- Covers the encoder on top of a robot's hollow elbow motor and centres a fixed cable tube inside the spinning shaft.
- Datum: motor axis and the upper rim of the motor's cap.
- Cap: 71 mm outside, 60 mm recess, four M3 screw ways on a 65.5 mm circle at 45°. The same long screws hold cap and cover. An earth wire, 2.5 mm thick, rises on that circle at 180°.
- The shaft, with a 26 mm bore, ends 4 mm below the rim.
- Tube: acetal, 24.5 mm outside, growing by 0.15 mm when warm. Its 40 mm flange lies on top, with two M3 screws 16 mm either side of the axis. It must not touch the shaft; the elbow's output flange centres the tube near its lower end, from 124 to 127 mm below the rim.
- Two leads, 5 and 4 mm thick, leave 25.5 mm from the axis, at right angles to the tube's screws.
- A 72 mm bore surrounds everything.
- 200 a year.

The tube has to stay concentric with a fast shaft that leaves it only 0.75 mm all round. I therefore turn the cover from 6061, with the tube's bore and the locating spigot on one axis, and anodise it.

The spigot is 59.96 mm across and enters the cap by 2 mm, which leaves 2 mm above the shaft's end. The flange above it is 71 mm across, like the cap, and 4 mm thick. The tube's bore is 24.7 mm: a warm tube still slides in it, and a cold one can shift by only 0.1 mm.

At 6 mm in all, the M3 threads for the tube's flange get two diameters of depth. Two 7 mm holes take grommets, so the leads do not chafe on metal. Five 3.4 mm holes pass the four long screws and the earth wire.

The model, in build123d:

```python
"""Encoder cover, as it stands on the motor's axis; z points up, and the cap's upper rim is at z = 82."""

import math
from typing import NamedTuple
from build123d import *

class Holes(NamedTuple):
    """A pattern of holes that start in the face at z and run along way (-1: down)."""

    at: list
    z: float
    d: float
    depth: float
    way: int = -1
    kind: str = "plain"  # plain, reamed, tapped or countersunk
    through: bool = True
    sink: tuple = None  # diameter and depth of a counterbore or countersink


def ring(pcd, count, start=0, centre=(0, 0)):
    turns = [math.radians(start + 360 * k / count) for k in range(count)]
    return [(centre[0] + pcd / 2 * math.cos(t), centre[1] + pcd / 2 * math.sin(t)) for t in turns]


PITCH = {3: 0.5, 4: 0.7, 5: 0.8, 6: 1.0, 8: 1.25}
CLEAR = {3: 3.4, 4: 4.5, 5: 5.5, 6: 6.6, 8: 9.0}
PLAY = 0.04  # off each spigot's diameter
LEAD_IN = 0.5
TUBE_FLANGE = 4
CAN_D = 71
CAN_PCD = 65.5
STATOR_D = 60
CAN_SCREWS = ring(CAN_PCD, 4, 45)
EARTH_WAY = ring(CAN_PCD, 1, 180)
CAP_TOP = 82
LEAD_R = 25.5
GROMMET_D = 7
STATOR_LEAD, RING_LEAD = (0, -LEAD_R), (0, LEAD_R)
LID_LOW, LID_TOP = CAP_TOP - 2, CAP_TOP + 4
GUIDE_D = 24.5
GUIDE_TOP = LID_TOP + TUBE_FLANGE
GUIDE_SEAT = GUIDE_D + 0.2
GUIDE_SCREWS = Holes(ring(32, 2), GUIDE_TOP, CLEAR[3], TUBE_FLANGE)
ENCODER_COVER = [(GUIDE_SEAT, LID_LOW), (STATOR_D - PLAY, LID_LOW, LEAD_IN), (STATOR_D - PLAY, CAP_TOP), (CAN_D, CAP_TOP), (CAN_D, LID_TOP, LEAD_IN), (GUIDE_SEAT, LID_TOP, LEAD_IN)]
ENCODER_COVER_HOLES = [
    Holes(CAN_SCREWS + EARTH_WAY, LID_TOP, CLEAR[3], LID_TOP - CAP_TOP),
    Holes([STATOR_LEAD, RING_LEAD], LID_TOP, GROMMET_D, LID_TOP - LID_LOW),
    Holes(GUIDE_SCREWS.at, LID_TOP, 3, LID_TOP - LID_LOW, kind="tapped"),
]
UP = (Align.CENTER, Align.CENTER, Align.MIN)
DOWN = (Align.CENTER, Align.CENTER, Align.MAX)


def corners(profile):
    """(radius, z) round a turned section whose rows are (diameter, z) or (diameter, z, chamfer)."""
    places, out = [(row[0] / 2, row[1]) for row in profile], []
    for k, (row, here) in enumerate(zip(profile, places)):
        if len(row) == 2:
            out.append(here)
            continue
        for other in (places[k - 1], places[(k + 1) % len(places)]):
            share = row[2] / math.dist(here, other)
            out.append((here[0] + (other[0] - here[0]) * share, here[1] + (other[1] - here[1]) * share))
    return out


def section(profile):
    with BuildSketch(Plane.XZ) as sketch:
        with BuildLine():
            Polyline(*corners(profile), close=True)
        make_face()
    return sketch.sketch


def drill(*patterns):
    for h in patterns:
        align = UP if h.way > 0 else DOWN
        with Locations(*[(x, y, h.z) for x, y in h.at]):
            Cylinder(h.d / 2, h.depth, align=align, mode=Mode.SUBTRACT)
            if h.kind == "tapped" and not h.through:
                Cylinder(round(h.d - PITCH[h.d], 1) / 2, h.depth + 3 * PITCH[h.d], align=align, mode=Mode.SUBTRACT)
            if h.kind == "countersunk":
                Cone(*(h.sink[0] / 2, h.d / 2)[::h.way], h.sink[1], align=align, mode=Mode.SUBTRACT)
            elif h.sink:
                Cylinder(h.sink[0] / 2, h.sink[1], align=align, mode=Mode.SUBTRACT)


with BuildPart() as cover:
    revolve(section(ENCODER_COVER), Axis.Z)
    drill(*ENCODER_COVER_HOLES)

result = cover.part
```
